The microphone's wire grille has to screw onto its body, and this ring is what joins the two. Datum is the face of the body's mouth, 38.8 mm across.

Behind the datum the body has an M33 x 1 internal thread; a lock ring in the same thread has its front face 5.5 mm in and must not be touched. In front, the rear mesh ends in a rim 37.6 mm across and 1.2 mm thick, which is to be soldered in at 1.2 mm from the datum. From there the mesh widens, to 38.2 mm across at 2.6 mm from the datum. A foam liner stands on the same level inside the mesh. When the grille comes off, it must pass over the capsule, 29.2 mm across, which hangs on soft rubber. Sticks hit the grille. It needs to look clean beside a painted body and stand up to sweat. We'll make 20,000 a year.

The capsule sets the bore: 30 mm leaves 0.4 mm all round as the grille is drawn off. The spigot is 5.2 mm long, which stops 0.3 mm short of the lock ring, so the collar's shoulder seats on the body and not on the ring.

Next to the shoulder a relief 1.5 mm wide, 31.6 mm across, lets the threading tool run out and the shoulder close fully. It leaves a wall of 0.8 mm, the thinnest in the spigot.

The head is 39 mm across, close to the body's 38.8 mm, and 2.6 mm high. Its recess is 1.4 mm deep and 37.8 mm across at the floor, giving the mesh 0.1 mm all round for solder and hiding its cut wires behind a lip 0.6 mm thick at its root. At the lip's edge the mesh is already 38.2 mm across, and a straight recess would foul it by 0.2 mm all round. So the recess is bored to a taper, from 37.8 mm at the floor to 38.4 mm at the edge; that keeps the 0.1 mm all the way up and leaves the lip 0.3 mm thick at its edge. The floor inside carries the foam.

Brass solders readily and takes nickel. I turn and thread it from tube, cut the recess in a second chucking, and plate it.

The model, in FreeCAD:

```python
"""Collar."""

import FreeCAD as App
import Part
from FreeCAD import Vector

EDGE = 0.6
GRILLE_D = 33
COLLAR_R, COLLAR_L, COLLAR_BORE_R, SPIGOT_L, RELIEF_R, RELIEF_W, RECESS_R = 19.5, 2.6, 15, 5.2, 15.8, 1.5, 18.9
RECESS_EDGE_R = 19.2  # the recess widens with the mesh
MESH_FOOT = 1.2

r = GRILLE_D / 2
profile = Part.makePolygon([
    Vector(COLLAR_BORE_R, 0, -SPIGOT_L),
    Vector(r - EDGE, 0, -SPIGOT_L),
    Vector(r, 0, EDGE - SPIGOT_L),
    Vector(r, 0, -RELIEF_W),
    Vector(RELIEF_R, 0, -RELIEF_W),
    Vector(RELIEF_R, 0, 0),
    Vector(COLLAR_R, 0, 0),
    Vector(COLLAR_R, 0, COLLAR_L),
    Vector(RECESS_EDGE_R, 0, COLLAR_L),
    Vector(RECESS_R, 0, MESH_FOOT),
    Vector(COLLAR_BORE_R, 0, MESH_FOOT),
    Vector(COLLAR_BORE_R, 0, -SPIGOT_L),
])
collar = Part.Face(profile).revolve(Vector(0, 0, 0), Vector(0, 0, 1), 360)

result = collar
Part.show(result)
```
